This is the visible base of a table candlestick. It joins the plant above to a hidden weight below. Heights are from the table.

- Above: a collar sits on the foot at 39 mm. Its underside has a recess 21 mm across and 1 mm deep, which should centre on the foot.
- Below: a round steel plate, 69 mm across and 4 mm thick, with its top face at 5.5 mm. The foot must seat on it, centre it and hide it.
- Under the plate: a 70 mm pad, which alone may touch the table.
- An M4 screw on the axis pulls collar, foot and plate together with 1 kN.
- A hand pushing a candle in adds 98 N down and a 3.7 N m bending moment at the collar.
- Dry indoor use; the foot is seen from all sides.
- 2,000 a year.

A round, hollow shape at 2,000 a year suits metal spinning over a mandrel, so the foot is one shell of 1 mm DC01 steel. No wall narrows on the way down, so the shell comes off the mandrel, and the corners are rounded, so the sheet is less apt to thin and tear there.

The top is flat at 39 mm, with a 4.5 mm hole for the screw. Its 3 mm corner radius enters the collar's recess and centres it. The neck is 22 mm across and sweeps out on a 23 mm radius to a step and a ledge. The ledge's underside is at 5.5 mm and flat out to 34.5 mm radius, exactly the plate's edge, so the corner beyond centres the plate.

The rim is 73 mm across and ends 1 mm above the table, which hides the plate and keeps steel off the wood. Straight down the neck's wall, clamp and push together give under 30 MPa. The round corner above is worse off: the collar bears on the flat top, which ends 2.5 mm inside the middle of the wall. At worst 27 N on each mm of wall then bends the corner with 67 N mm per mm; shared between its two ends, that is some 200 MPa, and DC01 may yield from 140 MPa. So the corner has to be tested under clamp and push, and the flatter flare below has to be tested.

CAD program (FreeCAD, mm):

```python
"""Foot."""

import math

import FreeCAD as App
import Part
from FreeCAD import Vector

FOOT_T, LIP_Z = 1, 1
FOOT_R, RIM_Z, STEP_R, STEP_Z = 36.5, 6.5, 31.5, 10
NECK_R, NECK_Z, FLARE_Z, FLARE_R = 11, 39, 18, 23
SCREW_HOLE = 4.5
FOOT_LINE = [(SCREW_HOLE / 2, NECK_Z), (NECK_R, NECK_Z), (NECK_R + 0.8, FLARE_Z), (STEP_R - 0.3, STEP_Z), (STEP_R + 0.2, RIM_Z), (FOOT_R, RIM_Z), (FOOT_R, LIP_Z)]
FOOT_BENDS = [3, FLARE_R, 2, 1, 2]  # a spun step needs round corners


def rounded(line, bends, offset=0):
    """Points of a line with round corners, moved to its left: first, (start, middle, end) of each bend, last."""
    line = [Vector(x, y, 0) for x, y in line]
    directions = [(b - a).normalize() for a, b in zip(line, line[1:])]

    def place(point, direction):
        return Vector(point.x - offset * direction.y, 0, point.y + offset * direction.x)

    points = [place(line[0], directions[0])]
    for corner, u, v, radius in zip(line[1:], directions, directions[1:], bends):
        half = u.getAngle(v) / 2
        setback = radius * math.tan(half)
        inward = (v - u).normalize()
        middle = corner + inward * (radius / math.cos(half) - radius)
        points += [
            place(corner - u * setback, u),
            place(middle, (u + v).normalize()),
            place(corner + v * setback, v),
        ]
    return points + [place(line[-1], directions[-1])]


def draw(points):
    edges = []
    last = points[0]
    for i in range(1, len(points) - 1, 3):
        start, middle, end = points[i : i + 3]
        edges.append(Part.LineSegment(last, start).toShape())
        edges.append(Part.Arc(start, middle, end).toShape())
        last = end
    return edges + [Part.LineSegment(last, points[-1]).toShape()]


def wall(line, bends, thickness):
    """The section of a sheet that lies on the left of a path of (radius, height), or on its right if the thickness is negative."""
    face = rounded(line, bends)
    back = rounded(line, bends, thickness)[::-1]
    edges = draw(face) + [Part.LineSegment(face[-1], back[0]).toShape()]
    edges += draw(back) + [Part.LineSegment(back[-1], face[0]).toShape()]
    return Part.Face(Part.Wire(edges))


result = wall(FOOT_LINE, FOOT_BENDS, -FOOT_T).revolve(Vector(0, 0, 0), Vector(0, 0, 1), 360)
Part.show(result)
```
